The base carries a floor-mounted robot on its vertical first axis and leads the cables up its middle. Measured from that axis and the floor, it takes eight M20 floor bolts at (±270, ±230) and (±230, ±270) mm, and a reducer 215 mm up with a 300 mm register and twelve M16 on 224 mm. A 100 mm cable pipe stands inside the reducer on four M6 on 122 mm, and the reducer's grease needs an outlet with an M10 × 1 plug. A connector plate, 488 × 124 mm, closes the rear at x = 390 mm, centred 84 mm up, with eight M5 at (±235, ±45) and (±80, ±56) mm from its middle. An air inlet screws into M12 in the side at (366, −261) mm, 118 mm up, a cable clamp hangs on an M6 screw through the cable way's roof at (225, −44) mm, and an earth lead needs an M5 inside the rear window. Lifting bars need two M16 at each corner, at (265, 279) and (300, 276) mm. A stop dog turns on a 25 mm shoulder screw at x = −250 mm, 75 mm up, and leans 21° either way on a 65 mm buffer, 145 mm from its pivot and held by an M10 screw. Expect 17 kN m of tilting, 7.8 kN m of swing torque, 118 kN on a buffer when a runaway swing folds it, and coolant. 3,000 are needed a year.

The base needs a stiff path from reducer to floor with a cable way inside, so it is a hollow casting. Ductile iron in sand suits 3,000 a year, and one core forms the whole way from the rear window to the pipe's hole.

- A tower with a wall of about 18 mm widens from 380 mm across at the top to 494 mm at the foot, which spreads the tilting moment. With the arm out over a corner, the outermost floor bolts then see 17 kN m × 354 mm / 503,200 mm² = 12 kN each.
- The deck under the reducer is 37 mm thick. The M16 threads are 26 mm deep in 31 mm holes and don't break into the cable way.
- The floor plate is 19 mm thick and lies 5 mm clear of the ground, so the base stands on its four corner feet and only these are milled underneath.
- The two cheeks that hold the stop's buffers run into the tower and also rib it. A buffer that folds at 118 kN pushes its cheek sideways with 110 kN, 152 mm above the floor plate. Even without the tower's help that makes 110 kN × 152 mm / 75,500 mm³ = 221 MPa, so the iron must be a grade that yields at 250 MPa or more.
- An 8 mm weep hole on each side drains coolant.

The model, in CadQuery:

```python
"""Base."""

import math
import cadquery as cq

DRAFT = 1.5
LEAD_IN = 0.5
PITCH = {3: 0.5, 4: 0.7, 5: 0.8, 6: 1, 8: 1.25, 10: 1.5, 12: 1.75, 16: 2, 20: 2.5, 24: 3}
CLEARANCE = {3: 3.4, 4: 4.5, 5: 5.5, 6: 6.6, 8: 9, 10: 11, 12: 13.5, 16: 17.5}
PLUGS = {8: (1, 8), 10: (1, 8), 20: (1.5, 10)}  # DIN 906: pitch and length. The 1:16 taper of plug and thread is left off


class BASE:
    x = 343
    y = 300
    corner = 30
    rear = 422
    box_y = 261
    box_x = 347
    hole = 24
    holes = ((270, 230), (230, 270))


class BASE_Z:
    under = 5
    floor = 24
    foot = 42
    pad = 45
    hood = 154
    box = 162
    deck = 178
    seat = 215
    top = 219


class TOWER:
    foot = 255
    top = 190
    wall = 18
    tunnel = 195
    roof = 12


FRONT_FOOT = ((165, 300), (165, 244), (238, 169), (293, 169), (343, 199), (343, 270), (313, 300))
REAR_FOOT = ((165, 300), (165, 244), (238, 169), (320, 169), (343, 217), (343, 270), (313, 300))
FOOT_PAD = ((208, 297), (208, 245), (245, 208), (322, 208), (322, 286), (311, 297))
CORNERS = ((-1, -1), (-1, 1), (1, 1), (1, -1))


class FORK:
    x = 295
    holes = ((-30, 279), (5, 276))


class PANEL:
    x = 390
    z = 84
    window = (450, 98)
    hood = (498, 128)
    frame = 17
    gasket = 2


PANEL_SCREWS = [(y, z) for y in (-235, 235) for z in (-45, 45)] + [(y, z) for y in (-80, 80) for z in (-56, 56)]
WEEP_HOLE = 8


class AIR_INLET:
    x = 366
    z = 118


class PIPE:
    d = 100
    flange = 140
    circle = 122


class DOG:
    r = 250
    z = 75
    w = 60
    t = 25
    tilt = 21
    buffer = 145
    pivot = 25
    shoulder = 50
    thread = (20, 27)
    play = 2
    boss = (76, 68)


DOG_SEAT = DOG.shoulder - DOG.t - DOG.play  # of the screw's shoulder in the base; the play takes up the plate's tolerance
DOG_CHEEK = ((-298, 118), (-298, 186), (-200, 186), (-80, 150), (-80, 118))


class SWING:
    head = 300
    hollow = 170
    carrier_bolts = (16, 224, 12)


class SWING_CUP:
    h = 65


def blended(points, radii):
    """A cast round, with a radius at the numbered corners of its half section."""
    sketch = cq.Sketch().polygon([*points, points[0]])
    for k, radius in radii.items():
        corner = cq.selectors.NearestToPointSelector((*points[k], 0))
        sketch = sketch.reset().vertices(corner).fillet(radius)
    return cq.Workplane("XZ").placeSketch(sketch.reset()).revolve(360, (0, 0, 0), (0, 1, 0))


def drafted(points, height, z, edge=0):
    """A cast boss or pocket that narrows along z, its far edge rounded."""
    boss = cq.Workplane(origin=(0, 0, z)).polyline(points).close().extrude(height, taper=DRAFT)
    return boss.faces(">Z").edges().fillet(edge) if edge else boss


def drafted_block(centre, size, height, z):
    return cq.Workplane(origin=(*centre, z)).rect(*size).extrude(height, taper=DRAFT)


def spun(points, place):
    """A half section revolved about the normal of that place."""
    half = cq.Workplane(cq.Plane(place.origin, place.xDir, -place.yDir))
    return half.polyline(points).close().revolve(360, (0, 0, 0), (0, 1, 0))


def pointed(d, depth, place):
    """A hole that ends in a 118 degree cone."""
    return spun([(0, 0), (d / 2, 0), (d / 2, -depth), (0, -depth - 0.3 * d)], place)


def bored(place, *seats):
    """Seats that narrow step by step, each a diameter and its depth, with a lead-in."""
    wall, mouth = [(0, 0)], 0
    for d, depth in seats:
        wall += [(d / 2 + LEAD_IN, -mouth), (d / 2, -mouth - LEAD_IN), (d / 2, -depth)]
        mouth = depth
    return spun([*wall, (0, -mouth)], place)


def drilled(places, d, depth):
    return places.circle(d / 2).extrude(-depth)


def tap_drill(m, pitch=None):
    return round(m - (pitch or PITCH[m]), 1)


def tapped(places, m, depth):
    """A blind thread with the tap drill's hole under it."""
    bottom = depth + math.ceil(2.5 * PITCH[m])
    return drilled(places, tap_drill(m), bottom).union(drilled(places, m, depth))


def grease_way(places, depth, pitch=None):
    """A drilling into a gear room, tapped M10 for a nipple or a plug."""
    return drilled(places, tap_drill(10, pitch), depth).union(drilled(places, 10, 12))


DOG_PIVOT = cq.Plane((-DOG.r, 0, DOG.z), xDir=(0, 0, 1), normal=(-1, 0, 0))
BASE_PLUG = (0, TOWER.top + 2, 201)
BASE_EARTH = (BASE.box_x + TOWER.roof, -204, 56)


def dog_buffer_seat(side):
    arm = DOG_PIVOT.rotated((0, 0, side * DOG.tilt))
    origin = arm.toWorldCoords((DOG.buffer, side * (DOG.w / 2 + SWING_CUP.h), (DOG.t + DOG.play) / 2))
    return cq.Plane(origin, arm.xDir, arm.yDir * -side)


def dog_boss():
    """Its face is milled where the dog turns."""
    return drafted_block((DOG.boss[0] / 2 - DOG.r - 4, 0), DOG.boss, DOG.z + DOG.w / 2 - BASE_Z.floor, BASE_Z.floor)


def base_skin():
    x, y, c = BASE.x, BASE.y, BASE.corner
    box_x, box_y, rear, tunnel = BASE.box_x, BASE.box_y, BASE.rear, TOWER.tunnel
    under, floor = BASE_Z.under, BASE_Z.floor
    skin = drafted([(-x, c - y), (c - x, -y), (x - c, -y), (x, c - y), (x, -box_y), (rear, -box_y), (rear, box_y),
                    (x, box_y), (x, y - c), (x - c, y), (c - x, y), (-x, y - c)], floor - under, under)

    # The panel's box, blended into the floor
    box = drafted([(box_x, -box_y), (rear, -box_y), (rear, box_y), (box_x, box_y)], BASE_Z.box - under, under, 8)
    foot_line = cq.selectors.BoxSelector((box_x - 1, -box_y - 1, floor - 1), (box_x + 2, box_y + 1, floor + 1), boundingbox=True)
    skin = skin.union(box).edges(foot_line).fillet(8)

    # The tunnel, blended into the floor and the box
    way = drafted([(60, -tunnel), (box_x + 40, -tunnel), (box_x + 40, tunnel), (60, tunnel)], BASE_Z.box - under, under, 8)
    foot_lines = cq.selectors.BoxSelector((55, -tunnel - 5, floor - 1), (box_x + 18, tunnel + 5, floor + 1), boundingbox=True)
    box_lines = cq.selectors.BoxSelector((box_x - 12, -tunnel - 5, floor - 1), (box_x + 18, tunnel + 5, BASE_Z.box + 3), boundingbox=True)
    skin = skin.union(way).edges(foot_lines + box_lines).fillet(8)

    # The panel's hood stands lower than the box, so that a vise takes it
    step = [(PANEL.x - 8, BASE_Z.box + 1), (PANEL.x, BASE_Z.hood), (rear, BASE_Z.hood), (rear, BASE_Z.box + 1)]
    skin = skin.cut(cq.Workplane("XZ").polyline(step).close().extrude(box_y, both=True))

    for i, j in CORNERS:
        foot = [(i * a, j * b) for a, b in (FRONT_FOOT if i < 0 else REAR_FOOT)]
        pad = [(i * a, j * b) for a, b in FOOT_PAD]
        skin = (
            skin.union(cq.Workplane().polyline(foot).close().extrude(under))
            .union(drafted(foot, BASE_Z.foot - under, under))
            .union(cq.Workplane(origin=(0, 0, BASE_Z.foot)).polyline(pad).close().extrude(BASE_Z.pad - BASE_Z.foot))
        )

    # Datum lugs that the base is pushed against, and the front pad
    for centre, size in (((-289, -y), (40, 8)), ((298, -y), (28, 8)), ((-x, -250), (8, 36)), ((-x, 250), (8, 36)), ((-156, y), (38, 12)), ((378, box_y), (40, 6))):
        skin = skin.union(drafted_block(centre, size, 25, under))
    for back, height in ((0, 46), (10, 16)):  # the earth screw's boss
        skin = skin.union(drafted_block((box_x - back, BASE_EARTH[1]), (24, 30), height, floor))
    skin = skin.union(cq.Workplane(origin=(17.5 - x, 0, 2)).rect(35, 54).extrude(under - 2))

    # Tower
    skin = skin.union(blended([(0, floor - 2), (TOWER.foot + 22, floor - 2), (TOWER.foot - 8, floor + 4), (TOWER.top + 2, 185), (TOWER.top, BASE_Z.top), (0, BASE_Z.top)],
                              {2: 25, 3: 80, 4: 5}))

    # The swing dog's boss, and a cheek for each of its buffers, which also ribs the tower
    skin = skin.union(dog_boss())
    for side in (-1, 1):
        cheek = drafted([(a, side * b) for a, b in DOG_CHEEK], 200, under, 3)
        skin = skin.union(cheek.cut(cq.Workplane(dog_buffer_seat(side)).rect(600, 600).extrude(100)))
    return skin


def base_room():
    """The cable way from the panel to axis 1"""
    roof, inner = BASE_Z.box - TOWER.roof, TOWER.tunnel - TOWER.roof
    end = PANEL.x - PANEL.frame
    room = blended([(0, BASE_Z.floor), (TOWER.foot - 8 - TOWER.wall, BASE_Z.floor), (TOWER.top + 4 - TOWER.wall, BASE_Z.deck), (PIPE.d / 2 - 4, BASE_Z.deck),
                    (PIPE.d / 2 - 4, BASE_Z.top + 10), (0, BASE_Z.top + 10)], {1: 12, 2: 20, 3: 15})
    tunnel = drafted([(60, -inner), (end, -inner), (end, inner), (60, inner)], roof - BASE_Z.floor, BASE_Z.floor, 6)
    window = cq.Workplane("YZ", origin=(BASE.box_x + TOWER.roof, 0, PANEL.z)).rect(*PANEL.window).extrude(60).edges("|X").fillet(12)
    hood = cq.Workplane("YZ", origin=(PANEL.x - PANEL.gasket, 0, PANEL.z)).rect(*PANEL.hood).extrude(42).edges("|X").fillet(12)
    return room.union(tunnel).union(window).union(hood).cut(dog_boss())


base = base_skin().cut(base_room())
base = base.cut(bored(cq.Plane.XY((0, 0, BASE_Z.top)), (SWING.head, BASE_Z.top - BASE_Z.seat), (PIPE.d, BASE_Z.top - BASE_Z.seat + 8)))

seat = cq.Workplane(origin=(0, 0, BASE_Z.seat))
thread, circle, count = SWING.carrier_bolts
base = base.cut(tapped(seat.polarArray(circle / 2, 180 / count, 360, count), thread, 26))
base = base.cut(tapped(seat.polarArray(PIPE.circle / 2, 45, 360, 4), 6, 12))

# The swing reducer's grease leaves beside the pipe's flange
drain = (PIPE.flange + SWING.hollow) / 4
base = base.cut(pointed(11, 21, cq.Plane.XY((0, drain, BASE_Z.seat))))
base = base.cut(grease_way(cq.Workplane("ZX", origin=BASE_PLUG), BASE_PLUG[1] - drain, PLUGS[10][0]))

for side in (-1, 1):
    weep = cq.Plane((0, side * (TOWER.foot + 10), BASE_Z.floor + WEEP_HOLE / 2 + 0.5), xDir=(1, 0, 0), normal=(0, side, 0))
    base = base.cut(drilled(cq.Workplane(weep), WEEP_HOLE, 50))
base = base.cut(tapped(cq.Workplane("YZ", origin=BASE_EARTH), 5, 10))

pads = cq.Workplane(origin=(0, 0, BASE_Z.pad))
floor_holes = [(i * a, j * b) for i, j in CORNERS for a, b in BASE.holes]
fork_holes = [(i * (FORK.x + a), j * b) for i, j in CORNERS for a, b in FORK.holes]
base = base.cut(drilled(pads.pushPoints(floor_holes), BASE.hole, BASE_Z.pad))  # for M20 floor bolts
base = base.cut(tapped(pads.pushPoints(fork_holes), 16, 29))

panel = cq.Workplane("YZ", origin=(PANEL.x - PANEL.gasket, 0, PANEL.z))
base = base.cut(tapped(panel.pushPoints(PANEL_SCREWS), 5, 10))

base = base.cut(cq.Workplane(DOG_PIVOT).rect(DOG.w + 10, DOG.boss[1]).extrude(5))
base = base.cut(bored(DOG_PIVOT, (DOG.pivot, DOG_SEAT)))
base = base.cut(tapped(cq.Workplane(DOG_PIVOT), DOG.thread[0], DOG_SEAT + DOG.thread[1] + 4))
for side in (-1, 1):
    base = base.cut(tapped(cq.Workplane(dog_buffer_seat(side)), 10, 17))

base = base.cut(drilled(cq.Workplane("XZ", origin=(AIR_INLET.x, -BASE.box_y, AIR_INLET.z)), 12, 40))
base = base.cut(drilled(cq.Workplane(origin=(225, -44, BASE_Z.box)), CLEARANCE[6], TOWER.roof))

result = base
```
